Air lines run along a rail above a robot's forearm, and then in a hose that arches over the wrist. This arm carries the last guide ring, beyond the rail's end. Datum: the upper face of the rail's web on its centre line; x forward from the elbow's axis.
- Rail: a channel with 60 mm of flat width, ending at x 790. M8 screws come up through it at x 720 and 748.
- A hose bracket stands on top, held by M8 screws from above at x 786, y ±16.
- Guide ring: foot at x 1,070, one M8 screw from below, ring centre 47 mm above its foot.
- The hose leaves the bracket 84 mm up; the ring should be within 25 mm of that height.
- The forearm's axis lies 229 mm below. From x 918 to 1,100, the rolling wrist sweeps a radius of 260 mm.
- 200 N at the ring, any direction up or down.
- 800 a year.

The wrist's sweep rises 260 − 229 = 31 mm above the rail's web, so a straight arm would be struck. This one is cranked: flat to x 810, up at 20° for 130 mm, then level again. Its underside there is 46 mm up, which clears the sweep by 15 mm, and by 7 mm on the slope where the sweep begins and under the head of the ring's screw. The ring's centre comes to 101 mm, 17 above the hose's outlet.

It is a strip of mild steel, 56 × 8 mm, laser cut, bent twice and painted. The width fits the rail's flat with 2 mm on each side. The weakest section is at the bracket's two screws, where 40 mm of width remains: 200 N × 284 mm on 427 mm³ gives 133 MPa.

At 8 mm the strip is thick enough to be tapped M8 itself, so neither the rail's screws nor the bracket's need nuts in the narrow channel. The ring's screw passes through a plain 9 mm hole, 18 mm from the tip.

The part in build123d (millimetres):

```python
"""Hose arm."""

import math
from collections import namedtuple
from build123d import *

LEAD_IN, JIG_POINT = 1, 118  # a fitted bore's chamfer; the point angle of the jigs' drills
PITCH = {3: 0.5, 4: 0.7, 5: 0.8, 6: 1, 8: 1.25, 10: 1.5, 12: 1.75, 16: 2, 20: 2.5, 24: 3}
CLEAR = {3: 3.4, 4: 4.5, 5: 5.5, 6: 6.6, 8: 9, 10: 11, 12: 13.5, 16: 17.5}
SPOT = {6: 13, 8: 16, 10: 19, 12: 21, 16: 27}
ORIGIN = (0, 0)
Seat = namedtuple("Seat", "name way floor top circles fit")  # a milled face or bore: what lies within a belt round the circles
Holes = namedtuple("Holes", "name way level places d depth kind pitch angle", defaults=(0, 140))  # kind: drill, tap or ream; the angle of the drill's point


def point(axis, level, at=ORIGIN):
    return {"X": Vector(level, *at), "Y": Vector(at[0], level, at[1]), "Z": Vector(*at, level)}[axis[-1]]


def sign(way):
    return -1 if way[0] == "-" else 1


def polar(radius, angle, about=ORIGIN):
    return about[0] + radius * math.cos(math.radians(angle)), about[1] + radius * math.sin(math.radians(angle))


def rounded(points):
    """The path round corners (u, v, radius): for each corner, where its arc starts, peaks and ends."""
    path = []
    for before, here, after in zip(points[-1:] + points[:-1], points, points[1:] + points[:1]):
        at, radius = Vector(*here[:2]), here[2] if len(here) > 2 else 0
        back, on = (Vector(*before[:2]) - at).normalized(), (Vector(*after[:2]) - at).normalized()
        half = math.acos(max(-1, min(1, back.dot(on)))) / 2
        run = radius / math.tan(half) if radius else 0
        path.append((at + back * run, at + (back + on).normalized() * (radius / math.sin(half) - radius) if radius else at, at + on * run))
    return path


def belt(circles):
    """The path of a belt anticlockwise round circles (u, v, radius); a negative radius is an idler that presses it in."""
    normals = [math.degrees(math.atan2(b[1] - a[1], b[0] - a[0]) - math.acos((a[2] - b[2]) / math.dist(a[:2], b[:2]))) for a, b in zip(circles, circles[1:] + circles[:1])]
    path = []
    for (u, v, radius), come, go in zip(circles, normals[-1:] + normals[:-1], normals):
        sweep = (go - come) % 360 if radius > 0 else -((come - go) % 360)
        path.append(tuple(Vector(*polar(radius, come + sweep * f, (u, v))) for f in (0, 0.5, 1)))
    return path


def sketch(path, plane=Plane.XY):
    edges = []
    for (start, peak, end), following in zip(path, path[1:] + path[:1]):
        if (end - start).length > 1e-6:
            edges.append(Edge.make_three_point_arc(start, peak, end))
        if (following[0] - end).length > 1e-6:
            edges.append(Edge.make_line(end, following[0]))
    with BuildSketch(plane) as drawn:
        add(Face(Wire(edges)))
    return drawn.sketch


def across(axis, level):
    return {"X": Plane.YZ.offset(level), "Y": Plane.XZ.offset(-level), "Z": Plane.XY.offset(level)}[axis[-1]]


def slab(axis, path, start, end, edge=0, foot=0, taper=0):
    """An outline extruded along an axis, with draft, and with its far edge and its foot rounded."""
    way = point(axis, 1 if end > start else -1)
    with BuildPart() as body:
        extrude(sketch(path, across(axis, start)), abs(end - start), dir=way)
        if taper:
            draft([f for f in body.faces() if abs(f.normal_at().dot(way)) < 0.5], Plane(point(axis, start), z_dir=way), taper)
        for radius, which in ((edge, -1), (foot, 0)):
            if radius:
                fillet(body.faces().sort_by(Axis((0, 0, 0), way))[which].edges(), radius)
    return body.part


def turned(profile, axis="Z", at=ORIGIN):
    """A profile of (diameter, level, corner radius) revolved about an axis."""
    outward, along = point(axis, 0, (1, 0)), point(axis, 1)
    with BuildPart() as body:
        revolve(sketch(rounded([(d / 2, *rest) for d, *rest in profile]), Plane(point(axis, 0, at), outward, outward.cross(along))), Axis(point(axis, 0, at), along))
    return body.part


def drum(axis, d, start, end, at=ORIGIN, edge=0, bore=0):
    return turned([(bore, start), (d, start), (d, end, edge), (bore, end)], axis, at)


def cut(*shapes):
    add(list(shapes), mode=Mode.SUBTRACT)


def seat(name, way, floor, top, d, at=ORIGIN, fit=False):
    return Seat(name, way, floor, top, [(*at, d / 2)], fit)


def tapped(name, way, level, places, size, depth):
    return Holes(name, way, level, places, size, depth, "tap", PITCH[size])


def bolted(name, way, level, places, size, depth, top=None):
    """Clearance holes; with top, counterbores or spot faces from there down to the level."""
    return [*(seat(name + " spot face", way, level, top, SPOT[size], at) for at in places if top is not None), Holes(name, way, level, places, CLEAR[size], depth, "drill")]


def drill_point(d, angle=140):
    return d * round(0.5 / math.tan(math.radians(angle / 2)), 2) if d <= 25 else 0  # larger drills are flat


def cutters(feature):
    way = sign(feature.way)
    if isinstance(feature, Holes):
        d, mouth, floor = feature.d, feature.level + way * 0.5, feature.level - way * feature.depth
        profile = [(0, mouth), (d, mouth), (d, floor)]
        if feature.kind == "tap" or feature.kind == "ream" and feature.angle != JIG_POINT:  # in a jig the reamer goes as deep as the drill
            d, under = (d - feature.pitch, 2 * feature.pitch) if feature.kind == "tap" else (d - 0.2, 2)
            profile += [(d, floor), (d, floor := floor - way * under)]
        tool = turned([*profile, (0, floor - way * drill_point(d, feature.angle))], feature.way)
        return [tool.moved(Pos(point(feature.way, 0, at))) for at in feature.places]
    if len(feature.circles) > 1:
        return [slab(feature.way, belt(feature.circles), feature.floor, feature.top)]
    (*at, radius), top = feature.circles[0], feature.top
    mouth = [(2 * radius, top - way * LEAD_IN), (2 * (radius + LEAD_IN), top)] if feature.fit else [(2 * radius, top)]
    return [turned([(0, feature.floor), (2 * radius, feature.floor), *mouth, (0, top)], feature.way, at)]


def machine(features):
    if features:
        cut(*(tool for feature in features for tool in cutters(feature)))


HOSE_ARM_SCREWS = [(720, 0), (748, 0)]
BULKHEAD_SCREWS = [(786, 16), (786, -16)]
GUIDE_X = 1070
HOSE_ARM_THICK, HOSE_ARM_SLOPE, HOSE_ARM_BEND = 8, 20, 810


def clip_groove(clip, axis, level, at=ORIGIN):
    bore, outside = sorted((clip.groove, clip.edge))
    return drum(axis, outside, level, level + sign(axis) * clip.width, at, bore=bore)


Bend = namedtuple("Bend", "leg angle")  # a straight leg, then a bend up by that angle


def folded(thick, bends, last, start=ORIGIN, heading=0):
    """The section of a bent strip; every bend has an inner radius of one thickness."""
    at, under, over = Vector(*start), [], []
    under.append((at,) * 3)
    over.append((at + Vector(*polar(thick, heading + 90)),) * 3)
    for leg, angle in bends:
        at += Vector(*polar(leg, heading))
        radius = 2 * thick if angle > 0 else -thick
        centre = at + Vector(*polar(radius, heading + 90))
        for side, r in ((under, radius), (over, radius - thick)):
            side.append(tuple(centre + Vector(*polar(r, heading - 90 + angle * f)) for f in (0, 0.5, 1)))
        at, heading = under[-1][2], heading + angle
    at += Vector(*polar(last, heading))
    return [*under, (at,) * 3, (at + Vector(*polar(thick, heading + 90)),) * 3, *(arc[::-1] for arc in reversed(over))]


HOSE_ARM_FROM, HOSE_ARM_WIDE, HOSE_ARM_TIP = 708, 56, 148
HOSE_ARM_BENDS = [Bend(HOSE_ARM_BEND - HOSE_ARM_FROM, HOSE_ARM_SLOPE), Bend(130, -HOSE_ARM_SLOPE)]
HOSE_ARM_SECTION = folded(HOSE_ARM_THICK, HOSE_ARM_BENDS, HOSE_ARM_TIP, (HOSE_ARM_FROM, 0))
HOSE_ARM_TOP = HOSE_ARM_SECTION[4][0].Y
HOSE_ARM_CUTS = [tapped("screws", "Z", HOSE_ARM_THICK, HOSE_ARM_SCREWS + BULKHEAD_SCREWS, 8, HOSE_ARM_THICK + 3), *bolted("guide screw", "Z", HOSE_ARM_TOP, [(GUIDE_X, 0)], 8, HOSE_ARM_THICK + 2)]
blank = slab("Y", HOSE_ARM_SECTION, -HOSE_ARM_WIDE / 2, HOSE_ARM_WIDE / 2)
features = HOSE_ARM_CUTS
grooves = ()

with BuildPart() as body:
    add(blank)
    machine(features)
    for groove in grooves:
        cut(clip_groove(*groove))

result = body.part
```
